Inside the rounded corner of a suitcase shell, the flat 29 mm nut of an emergency stop button would touch the curved wall only along two edges. A piece is needed between them that gives the nut a level face square to the button's axis; the wall's inner radius there is about 67.7 mm, and the button's neck is 22 mm across. At the neck up to 2.5 mm of thread can be spared for it, it carries the nut's clamping force and palm blows, and ten a year will do.

One face has to be flat and the other has to match a curve of 67.7 mm radius. Printed in PA12 powder, the ring gets both at once, and nylon gives enough under the nut to bed against the shell.

It is 2.2 mm thick along the crown of the corner, within the thread that can be spared. Across the curve the wall comes inward toward the nut, by 1.4 mm at the ring's edge, so the ring thins to about 0.8 mm there. An outside of 27 mm backs about two thirds of the 29 mm nut's face (182 of 280 mm²), and a wider ring would be thinner still at its edge.

The 22.3 mm hole clears the neck and centres the ring, which leaves a wall 2.35 mm wide. The nut alone holds it. When fitting it, the thin sides go across the curve.

The part in build123d (millimetres):

```python
"""Stop seat. Levels the corner inside, for the nut."""

import functools
import math
from build123d import *

def sin(angle):
    return math.sin(math.radians(angle))


def cos(angle):
    return math.cos(math.radians(angle))


def tan(angle):
    return math.tan(math.radians(angle))


UP = (Align.CENTER, Align.CENTER, Align.MIN)
SHELL_HALF, SHELL_BOTTOM, SHELL_TOP, SHELL_DEPTH, SHELL_WALL, DRAFT = 181, 46, 552, 100, 1.8, 3
TOP_R = 72
BOTTOM_R = 44
EDGE_R = 33
STOP_Y = 52
STOP_ANGLE = 30
STOP_HOLE = 22.3
STOP_SEAT_D = 27
STOP_SEAT_T = 2.2


def frame_at(origin, z_dir, x_dir=None):
    return Plane(origin, x_dir=x_dir, z_dir=z_dir).location


def shrink_at(y):
    """How far a shell's drafted wall lies inside its rim."""
    return (SHELL_DEPTH - y) * tan(DRAFT)


def on_top(x, y):
    return frame_at((x, y, SHELL_TOP - shrink_at(y)), (0, -sin(DRAFT), cos(DRAFT)), (1, 0, 0))


def on_corner(y, angle):
    """On the far upper corner, `angle` round from the top."""
    return Location((TOP_R - SHELL_HALF, 0, SHELL_TOP - TOP_R), (0, -angle, 0)) * Pos(0, 0, TOP_R - SHELL_TOP) * on_top(0, y)


def rim_outline(y=SHELL_DEPTH, grow=0):
    inset = shrink_at(y) - grow
    with BuildSketch(Plane.XZ.offset(-y)) as outline:
        with Locations((0, (SHELL_TOP + SHELL_BOTTOM) / 2)):
            Rectangle(2 * (SHELL_HALF - inset), SHELL_TOP - SHELL_BOTTOM - 2 * inset)
        fillet(outline.vertices().group_by(Axis.Y)[-1], TOP_R - inset)
        fillet(outline.vertices().group_by(Axis.Y)[0], BOTTOM_R - inset)
    return outline.sketch


@functools.cache
def tub(grow, past=0):
    rim = rim_outline(SHELL_DEPTH + past, grow)
    with BuildPart() as body:
        extrude(rim, amount=SHELL_DEPTH + past + grow, dir=(0, -1, 0), taper=DRAFT)
        fillet(body.faces().sort_by(Axis.Y)[0].edges(), EDGE_R + grow)
    return body.part


STOP_SPOT = on_corner(STOP_Y, STOP_ANGLE)

room = STOP_SPOT.inverse() * tub(-SHELL_WALL, 1)
with BuildPart() as seat:
    with Locations((0, 0, -SHELL_WALL - STOP_SEAT_T)):
        Cylinder(STOP_SEAT_D / 2, 2 * STOP_SEAT_T, align=UP)
    add(room, mode=Mode.INTERSECT)
    Cylinder(STOP_HOLE / 2, STOP_SEAT_D, mode=Mode.SUBTRACT)

result = seat.part
```
